When the lid of this tool chest opens, something on its hinge must raise a lock bar by 10 mm and keep it there. That something is your part. All sizes are from the hinge pin's axis.

The lid's hinge leaf has its inner face 1.3 mm behind the pin and reaches 30 mm from it. With the lid shut it stands up, leaning 8 degrees forward. It then turns back through 112 degrees. The knuckles have a radius of 2.5.

The bar stands in front of the hinge, its rear face at 15.1. Its bent head is 42 wide and spans from 17.1 to 6.1 in front of the pin. The head's underside is 0.4 above the pin with the lid shut, and must be 10.4 above with it open.

A lid that is dropped open springs some 7 degrees past its stop, and the head mustn't fall off then. Allow 40 N on the part, for a user who tugs at a drawer meanwhile. 25,000 a year.

I use a bent blade of 1.2 mm DC01, 36 wide, made in a progressive die, tumbled and spot welded to the lid's leaf by a 19 mm foot.

From the foot the blade bends 22 degrees away from the leaf and runs on for 24 mm, which takes it 11 mm beyond the pin. It passes the knuckles with 0.3 mm to spare, so they back it as soon as it gives. With the lid open, the blade's end has swung up under the head, 8.2 mm in front of the pin.

There it turns through a right angle. The bend's outside radius of 2.4 makes a smooth knee for the head to slide and rest on. A 7 mm tail follows, reaching 6.8 mm under the head, so that the head stays caught when the lid overshoots.

At 40 N the arm from knee to foot is 18.9 mm: 40 x 18.9 / (36 x 1.2² / 6) = 87 MPa, well under a yield of about 200.

CAD program (FreeCAD, mm):

```python
"""Lifter. Its knee carries the lock bar, and its tail stays under the bar's head when the lid springs past its stop.

Drawn from the hinge pin's axis, with +Y to the rear and the leaf upright: tilt it 8 degrees forward for the shut lid.
"""

import FreeCAD as App
import Part
from FreeCAD import Vector
from math import cos, radians, sin, tan

T_FITTING = 1.2
KNUCKLE_R = 2.5
LEAF = 30
LIFTER_W, LIFTER_L, LIFTER_TAIL, LIFTER_BEND = 36, 24, 7, radians(22)
LIFTER_ROOT = Vector(0, KNUCKLE_R - 2 * T_FITTING, 11)
ALONG = Vector(0, -sin(LIFTER_BEND), -cos(LIFTER_BEND))  # from root to knee
ACROSS = Vector(0, cos(LIFTER_BEND), -sin(LIFTER_BEND))  # from knee to tip
LIFTER_KNEE = LIFTER_ROOT + ALONG * LIFTER_L
LIFTER_TIP = LIFTER_KNEE + ACROSS * LIFTER_TAIL

# the sheet's other face, with sharp corners
FAR_ROOT = LIFTER_ROOT + Vector(0, 1, -tan(LIFTER_BEND / 2)) * T_FITTING
FAR_KNEE = LIFTER_KNEE + (ACROSS - ALONG) * T_FITTING
FAR_TIP = LIFTER_TIP - ALONG * T_FITTING


def bend(shape, corner):
    """Selects the edge across the sheet at a corner of the section."""
    return min(shape.Edges, key=lambda edge: (edge.CenterOfMass - corner).Length)


# on the lid's leaf; it swings up under the bar's head, and the knuckles back it
section = Part.Face(Part.makePolygon([
    Vector(0, LIFTER_ROOT.y, LEAF), LIFTER_ROOT, LIFTER_KNEE, LIFTER_TIP,
    FAR_TIP, FAR_KNEE, FAR_ROOT, Vector(0, FAR_ROOT.y, LEAF),
    Vector(0, LIFTER_ROOT.y, LEAF),
]))
section.translate(Vector(-LIFTER_W / 2, 0, 0))
result = section.extrude(Vector(LIFTER_W, 0, 0))
result = result.makeFillet(T_FITTING, [bend(result, LIFTER_ROOT), bend(result, FAR_KNEE)])
result = result.makeFillet(2 * T_FITTING, [bend(result, FAR_ROOT), bend(result, LIFTER_KNEE)])

Part.show(result)
```
